- Needed: 10,000 a year, two for each vacuum elbow. The part joins the elbow's tube to any ISO 2861 KF25 flange. Distances run from the seal face, along the port axis.
- Centring ring: lip 26 mm across and 2 mm high enters the part; its 3.9 mm web stops on the seal face.
- O-ring: 28 mm inside, 5 mm cord, pressed on the same face.
- Clamp: grips a rim 40 mm across and 3 mm thick, with a back at 15 degrees. It needs 8 mm free behind the face, around a neck of at most 28 mm.
- Tube: 304 stainless, 26.9 mm outside, 24.4 mm finished bore, its end square to the axis at 12.7 mm.
- Loads: 87 N closing force under vacuum; 42 N opening force when vented to 1.5 bar absolute.
- Helium leak below 1e-9 mbar l/s; short bakes at 200 °C; washed and reused.

Every working surface is round about one axis, so the part is turned, from 304 hollow bar. That grade welds to the tube without filler, and the hollow core saves drilling at 10,000 a year. The seal face and recess are cut in one chucking, which keeps them square to each other and leaves tool marks in circles under the O-ring.

The recess is 26.2 mm across and 2.5 mm deep. The lip has 0.2 mm of play and cannot reach the floor before the web meets the face.

The neck continues the tube at 26.9 mm outside and 24.4 mm inside, so equal walls meet at the weld, 1.25 mm thick once ground. A 2 mm radius joins neck and back. It ends 6.3 mm behind the face, which leaves 6.4 mm of parallel neck for the torch, and it leaves the clamp a slope from 29.9 mm diameter outwards.

The rim has 0.3 mm radii; the mouths of recess and bore have 0.2 mm chamfers.

The part in FreeCAD (millimetres):

```python
"""Flange. KF25 weld stub: seal face on z = 0, neck toward -z."""

from math import radians, tan

import FreeCAD as App
import Part
from FreeCAD import Vector

FLANGE_D = 40
RIM_T = 3
RECESS_D = 26.2
RECESS_DEPTH = 2.5
BACK_ANGLE = 15  # taper of the back
ROOT_R = 2  # blend from back to neck: bears the clamp's load and ends inside its bore
RIM_R = 0.3  # both edges of the rim
EDGE_BREAK = 0.2  # mouths of recess and bore
TUBE_D = 26.9
ROOT_T = RIM_T + (FLANGE_D - TUBE_D) / 2 * tan(radians(BACK_ANGLE))
STUB_L = 12.7
PORT_D = 24.4  # ground through stub and weld root; 25 would leave this tube too little wall


def circles(shape, diameter, z):
    """Circular edges of the given diameter at height z."""
    return [e for e in shape.Edges
            if isinstance(e.Curve, Part.Circle)
            and abs(e.Curve.Radius - diameter / 2) < 1e-4
            and abs(e.Curve.Center.z - z) < 1e-4]


section = Part.Face(Part.makePolygon([
    Vector(PORT_D / 2, 0, -STUB_L),
    Vector(TUBE_D / 2, 0, -STUB_L),
    Vector(TUBE_D / 2, 0, -ROOT_T),
    Vector(FLANGE_D / 2, 0, -RIM_T),
    Vector(FLANGE_D / 2, 0, 0),
    Vector(RECESS_D / 2, 0, 0),
    Vector(RECESS_D / 2, 0, -RECESS_DEPTH),
    Vector(PORT_D / 2, 0, -RECESS_DEPTH),
    Vector(PORT_D / 2, 0, -STUB_L),
]))
flange = section.revolve(Vector(0, 0, 0), Vector(0, 0, 1), 360)

flange = flange.makeFillet(ROOT_R, circles(flange, TUBE_D, -ROOT_T))
flange = flange.makeFillet(RIM_R, circles(flange, FLANGE_D, -RIM_T) + circles(flange, FLANGE_D, 0))

recess_mouth = circles(flange, RECESS_D, 0)
bore_mouth = circles(flange, PORT_D, -RECESS_DEPTH)
flange = flange.makeChamfer(EDGE_BREAK, recess_mouth + bore_mouth)

result = flange
Part.show(result)
```
